A hot-swap power module locks itself into its bay and is freed by a thumb. We need the spring that carries the locking tooth.

Datum (mm): x inward from the inner face of the module's 0.8 thick side wall, y rearward from the service face, z up from the underside.

- Wall window: y 9.1 to 19.9, z 21.2 to 24.2. The tooth stands 2 to 3 outside the wall, its square back at y = 9.5; the bay pushes it in during insertion.
- Rivets of 2.5 with flush 3.7 heads: y = 59 and 67.5, z = 15.8.
- Slot in the 1.2 thick front wall: x 0 to 5.9, z 10 to 24.1. The part enters through it from the front.
- Thumb grip: mouth centred at x = 5.5, y = -9.5, z = 15.8, leaning 10° toward the wall side going forward. Its pocket is 9.7 deep, 8.2 x 1.2, with a catch window 4 long from 4.25 inside the mouth, on the face away from the wall.
- The thumb presses 15.7 beyond the mouth, with 5 to 20 N.
- 200,000 a year.

One strip can be spring, tooth and grip holder. It is 420 stainless, 1 mm thick and 10.8 mm wide, formed soft in a progressive die and then hardened to 46 HRC.

The thumb acts 84 mm ahead of the front rivet. The free strip leans out 1.5°, so it rests firmly against the wall; bringing the 2.8 mm tooth flush then takes about 10 N. That puts 840 N·mm on the strip at the rivet hole, about 700 MPa: too much for annealed strip, but not for hardened. A thumb that presses with 20 N does little more: after 4.9 mm, at about 12 N, the strip meets the edge of the front slot, which takes the rest. The rivet hole then sees at most about 840 MPa, which hardened strip also bears.

The tooth is a tab bent out from the upper edge. Its back is square to lock; a ramp 6.5 mm long lets the bay push it in. Its top lies at 23.7 mm, so it passes the front slot.

In front of the wall the leaf jogs 5.5 mm inward and then leans out 10° to meet the grip. There it narrows to an 8 mm tongue, whose shoulders stop the grip. A lanced 3 x 3 mm barb snaps into the grip's window. All bends have a 1.5 mm inside radius.

The part in FreeCAD (millimetres):

```python
"""Latch leaf.

x runs outward from the module's far side: the inner face of the latch's wall is at x = 72.7,
so the brief's x is 72.7 less this one. y and z are the brief's.
Drawn as fitted, held straight by the wall. Make it leaning out 1.5 degrees from y = 55 forward.
"""

from math import cos, radians, sin, tan

import FreeCAD as App
import Part
from FreeCAD import Vector

W = 73.5
T = 0.8
SINK_CONE = 100
LEAF_T, LEAF_R, LEAF_Z, LEAF_W, LEAF_END = 1, 1.5, 15.8, 10.8, 72
LEAF_RIVET_YS = (59, 67.5)
RIVET_D = 2.5
RIVET_HEAD = 3.7
TOOTH_Y, TOOTH_L, TOOTH_OUT = 9.5, 10, 2.8  # CRPS bay: stands behind an edge of the bay's wall
JOG_Y, JOG_X, GRIP_ANGLE, GRIP_AT = -6.5, 66.7, 10, 3
TONGUE_L = 9.5
TONGUE_W = 8
BARB, BARB_AT, BARB_RISE = 3, 4.4, 8.5
GRIP_X = Vector(sin(radians(GRIP_ANGLE)), -cos(radians(GRIP_ANGLE)), 0)
GRIP_NORMAL = Vector(-cos(radians(GRIP_ANGLE)), -sin(radians(GRIP_ANGLE)), 0)
GRIP_ROTATION = App.Rotation(GRIP_X, Vector(0, 0, 1), GRIP_NORMAL)
GRIP_PLANE = App.Placement(Vector(JOG_X, JOG_Y, LEAF_Z), GRIP_ROTATION)
GRIP_SEAT = App.Placement(GRIP_PLANE.multVec(Vector(GRIP_AT, 0, 0)), GRIP_ROTATION)


def section(points, axis, t, r):
    """The section of a bent strip, from the corners of its middle line."""

    def normal(d):
        return axis.cross(d).normalize()

    # Points of the middle line with their normals: the ends, and three for each bend
    line = [(points[0], normal(points[1] - points[0]))]
    for before, corner, after in zip(points, points[1:], points[2:]):
        into, out = (corner - before).normalize(), (after - corner).normalize()
        half = into.getAngle(out) / 2
        setback = (r + t / 2) * tan(half)
        middle = corner + (out - into).normalize() * ((r + t / 2) * (1 / cos(half) - 1))
        line += [
            (corner - into * setback, normal(into)),
            (middle, normal(into + out)),
            (corner + out * setback, normal(out)),
        ]
    line.append((points[-1], normal(points[-1] - points[-2])))

    left = [p + n * (t / 2) for p, n in line]
    right = [p - n * (t / 2) for p, n in reversed(line)]
    edges = []
    for side, other in ((left, right), (right, left)):
        for i in range(1, len(side) - 1, 3):
            edges.append(Part.makeLine(side[i - 1], side[i]))
            edges.append(Part.Arc(side[i], side[i + 1], side[i + 2]).toShape())
        edges.append(Part.makeLine(side[-2], side[-1]))
        edges.append(Part.makeLine(side[-1], other[0]))
    return Part.Face(Part.Wire(edges))


x, bottom, top = W - T - LEAF_T / 2, LEAF_Z - LEAF_W / 2, LEAF_Z + LEAF_W / 2
tip = GRIP_PLANE.multVec(Vector(GRIP_AT + TONGUE_L, 0, 0))
leaf = section(
    [
        Vector(x, LEAF_END, bottom),
        Vector(x, JOG_Y, bottom),
        Vector(JOG_X, JOG_Y, bottom),
        Vector(tip.x, tip.y, bottom),
    ],
    Vector(0, 0, 1),
    LEAF_T,
    LEAF_R,
).extrude(Vector(0, 0, LEAF_W))

# Tooth: square toward the aisle, a ramp toward the bay
tooth = section(
    [
        Vector(x, TOOTH_Y, top - 1),
        Vector(x, TOOTH_Y, top + LEAF_R + LEAF_T / 2),
        Vector(W + TOOTH_OUT, TOOTH_Y, top + LEAF_R + LEAF_T / 2),
    ],
    Vector(0, 1, 0),
    LEAF_T,
    LEAF_R,
).extrude(Vector(0, TOOTH_L, 0))
ramp = Part.Face(
    Part.makePolygon(
        [
            Vector(W + TOOTH_OUT, TOOTH_Y + 3.5, top),
            Vector(W + TOOTH_OUT, TOOTH_Y + TOOTH_L, top),
            Vector(W, TOOTH_Y + TOOTH_L, top),
            Vector(W + TOOTH_OUT, TOOTH_Y + 3.5, top),
        ]
    )
).extrude(Vector(0, 0, LEAF_R + LEAF_T))
leaf = leaf.fuse(tooth).cut(ramp)

sink_depth = RIVET_HEAD / 2 / tan(radians(SINK_CONE / 2))
for y in LEAF_RIVET_YS:
    rivet = Vector(W - T - LEAF_T, y, LEAF_Z)
    hole = Part.makeCylinder((RIVET_D + 0.1) / 2, LEAF_T, rivet, Vector(1, 0, 0))
    sink = Part.makeCone(RIVET_HEAD / 2, 0, sink_depth, rivet, Vector(1, 0, 0))
    leaf = leaf.cut(hole.fuse(sink))

# Tongue and lanced barb for the grip
for y in (-TONGUE_W / 2 - 4, TONGUE_W / 2):
    shoulder = Part.makeBox(TONGUE_L + 1, 4, 2, Vector(0, y, -1))
    shoulder.Placement = GRIP_SEAT
    leaf = leaf.cut(shoulder)
window = Part.makeBox(BARB, BARB, LEAF_T, Vector(BARB_AT, -BARB / 2, -LEAF_T / 2))
window.Placement = GRIP_SEAT
hinge = GRIP_SEAT.multVec(Vector(BARB_AT + BARB, 0, 0))
barb = Part.makeBox(BARB + 0.1, BARB, LEAF_T, Vector(BARB_AT, -BARB / 2, -LEAF_T / 2))
barb.Placement = GRIP_SEAT
barb.rotate(hinge, Vector(0, 0, 1), BARB_RISE)

result = leaf.cut(window).fuse(barb).removeSplitter()
Part.show(result)
```
